A robot climbs wet glass on two endless belts; this is one of them, without its tension member. Two 20-tooth pulleys of 5 mm pitch turn on axles 70 mm apart and 19 mm above the glass. Their teeth end at radius 15.5 mm, with T5 grooves 3.2 mm wide at the mouth, 1.9 mm at the bottom and 1.5 mm deep. Their flanges stand 16.6 mm apart. Fixed ribs lie 19.7 mm from the driven axle. A polyester cord, wound as a band 13 mm wide and 0.8 mm thick from radius 15.5 mm outward, takes the tension and has to be held in the belt. The drive pulls with 22 N rated and 38 N at the peak. 40,000 a year.

Grip on wet glass decides the material: silicone, pressed and cured as one endless loop over the cord, so there is no joint to open.

The loop has 48 teeth, 240 mm, which is two runs of 70 mm and one full pulley of 100 mm. The rubber fills the space from the pulleys to the glass, 3.5 mm, and passes the fixed ribs by 0.7 mm. It is 16 mm wide, 0.6 mm less than the space between the flanges, and covers the cord by 1.5 mm at each edge. Between the teeth the cord lies open toward the pulleys.

The teeth are 2.65 mm wide at the root and 1.2 mm high, so they enter the grooves with play. About ten are in mesh, and 38 N shears them by only 0.09 MPa. Outside, a cross groove 0.8 mm deep over each tooth gives water a way out and lets the belt bend.

The part in CadQuery (millimetres):

```python
"""Track belt. X runs along it, Y up and Z across its width. The origin lies midway between the axles, so the glass is at Y = -AXLE_Z."""

import cadquery as cq

AXLE_Z = 19
WHEELBASE = 70
TEETH = 20
PITCH = 5
PULLEY_R = 15.5
TOOTH = (2.65, 1.8, 1.2)
BELT_W, TREAD, CORD_W, CORD_D = 16, (1.4, 1, 0.8), 13, 0.8


def notch(size):
    """A tooth or groove across the belt, whose root lies on Y = 0 and whose tip points along -Y."""
    root, tip, depth = size
    more = (root - tip) / 2 / depth
    return (
        cq.Workplane("XY")
        .polyline([(-tip / 2, -depth), (tip / 2, -depth), (root / 2 + more / 2, 0.5), (-root / 2 - more / 2, 0.5)])
        .close()
        .extrude(BELT_W / 2, both=True)
    )


def along_belt(r):
    """The place of each tooth, r from the axles."""
    run = [cq.Location((WHEELBASE / 2 - k * PITCH, 0, 0)) for k in range(round(WHEELBASE / PITCH))]
    run += [cq.Location((-WHEELBASE / 2, 0, 0), (0, 0, 1), 360 * k / TEETH) for k in range(TEETH // 2)]
    return [cq.Location((0, 0, 0), (0, 0, 1), turn) * place * cq.Location((0, r, 0)) for turn in (0, 180) for place in run]


def notches(size, r):
    """A notch at each place along the belt."""
    solid = notch(size).val()
    return cq.Workplane("XY").pushPoints(along_belt(r)).eachpoint(lambda loc: solid.moved(loc))


def make_band(inner_r, outer_r, width):
    """A plain loop around both axles."""
    return (
        cq.Workplane("XY")
        .slot2D(WHEELBASE + 2 * outer_r, 2 * outer_r)
        .slot2D(WHEELBASE + 2 * inner_r, 2 * inner_r)
        .extrude(width / 2, both=True)
    )


def make_belt_cord():
    # the turns of the winding as one band, into which the teeth are pressed
    presses = cq.Workplane("XY").pushPoints(along_belt(PULLEY_R)).box(TOOTH[0] - 0.1, 0.6, CORD_W, combine=False)
    return make_band(PULLEY_R, PULLEY_R + CORD_D, CORD_W).cut(presses)


result = (
    make_band(PULLEY_R, AXLE_Z, BELT_W)
    .union(notches(TOOTH, PULLEY_R))
    .cut(notches(TREAD, AXLE_Z))
    .cut(make_belt_cord())
)
```
